This part closes the underside and end of a small belt conveyor on a mobile robot, at the idler's end. It keeps hands and cables out, and comes off from below for service.

Datum: the underside of the conveyor's cradle, with lengths from the deck's middle.
- The cradle has two M4 nuts, 222 mm out and 215 mm to each side.
- A flat tray ends at 211.5 mm. Leave about 1 mm to it, for water to drain.
- The side fascias leave 452 mm between them. Their undersides lie 1.5 mm below the datum out to 235 mm, then rise to 11.5 mm above it at the deck's end, 300 mm out. Follow them flush.
- When the belt is tensioned, a finger guard slides out over the part's edge, with its underside 23.5 mm above the datum.

It bears no load but hands and light knocks. It is seen from below and should match white fascias. 1,000 a year.

The outline is one straight profile, 451 mm wide, so bent sheet gives it in one piece. I use 5052-H32 aluminium, 1.5 mm thick: it bends without cracking, and fills the step between cradle and fascias exactly. Powder coating makes it white.

The sheet starts 212.5 mm out, which leaves the 1 mm drain seam. It runs flat to 235 mm, bends up by 11.4° with the fascias, and at the deck's end turns upright into a lip. Both bends have 2 mm inside radii. The lip stiffens the free edge and closes the end up to 22.5 mm above the datum, so the guard passes over it with 1 mm to spare.

Half a millimetre stays free at each fascia. Two plain 4.5 mm holes take M4 screws from below into the cradle's nuts, so one technician can take the cover off without reaching inside.

The part in build123d (millimetres):

```python
"""Idler cover. Heights count from its flat underside, 1.5 below the cradle's underside; it reaches out toward -x."""

import math
from build123d import *

UP = (0, 0, 1)
SIDES = (1, -1)
CLEAR = {3: 3.4, 4: 4.5, 5: 5.5, 6: 6.6, 8: 9}  # ISO 273, medium


def four(x, y, about=(0, 0)):
    return [(about[0] + s * x, about[1] + t * y) for s in SIDES for t in SIDES]


DECK_W = 600
DECK_L = 500
KNEE_X, END_RISE, LIP_TOP, TRAY_T, TRAY_SEAM_X, TRAY_SEAM = 235, 13, 24, 1.5, 212, 1
FASCIA_SOLE = 24
END_BOLTS = four(222, 215)


def outline(points, plane=Plane.XY):
    """A closed sketch through (u, v) corners; a third number rounds that corner, or chamfers it if negative."""
    corners = [Vector(*p[:2]) for p in points]
    if sum(a.cross(b).Z for a, b in zip(corners, corners[1:] + corners[:1])) < 0:
        return outline(points[::-1], plane)
    turns = []
    for k, (p, c) in enumerate(zip(points, corners)):
        size = p[2] if len(p) > 2 else 0
        a, b = (corners[k - 1] - c).normalized(), (corners[(k + 1) % len(points)] - c).normalized()
        half = math.radians(a.get_angle(b)) / 2
        if size > 0:
            back = size / math.tan(half)
            turns.append([c + a * back, c + (a + b).normalized() * (size / math.sin(half) - size), c + b * back])
        else:
            turns.append([c - a * size, c - b * size] if size else [c])
    edges = []
    for turn, following in zip(turns, turns[1:] + turns[:1]):
        if len(turn) > 1:
            edges.append((Edge.make_three_point_arc if len(turn) == 3 else Edge.make_line)(*turn))
        if (following[0] - turn[-1]).length > 1e-6:
            edges.append(Edge.make_line(turn[-1], following[0]))
    return plane * Face(Wire(edges))


def folded(path, t, r, plane):
    """The section of bent sheet of thickness t along its middle line, with inside radius r."""
    points = [Vector(*p) for p in path]
    ways = [(b - a).normalized() for a, b in zip(points, points[1:])]
    skins = []
    for side in SIDES:
        skin = []
        for p, a, b in zip(points, ways[:1] + ways, ways + ways[-1:]):
            q = p + Vector(UP).cross(a + b) * (side * t / 2 / (1 + a.dot(b)))
            turn = a.cross(b).Z * side
            skin.append((q.X, q.Y, 0 if abs(turn) < 1e-9 else r if turn > 0 else r + t))
        skins += skin[::side]
    return outline(skins, plane)


TRAY_L = DECK_L - 2 * FASCIA_SOLE - 1
side = -1
lip = [(0, LIP_TOP)]

mid, end = TRAY_T / 2, (DECK_W - TRAY_T) / 2
path = [(TRAY_SEAM_X + TRAY_SEAM / 2, mid), (KNEE_X, mid), (end, END_RISE + mid), *[(end - reach, z) for reach, z in lip]]
with BuildPart() as cover:
    extrude(folded([(side * x, z) for x, z in path], TRAY_T, 2, Plane.XZ), TRAY_L / 2, both=True)
    with Locations([(x, y) for x, y in END_BOLTS if x * side > 0]):
        Hole(CLEAR[4] / 2)

result = cover.part
```
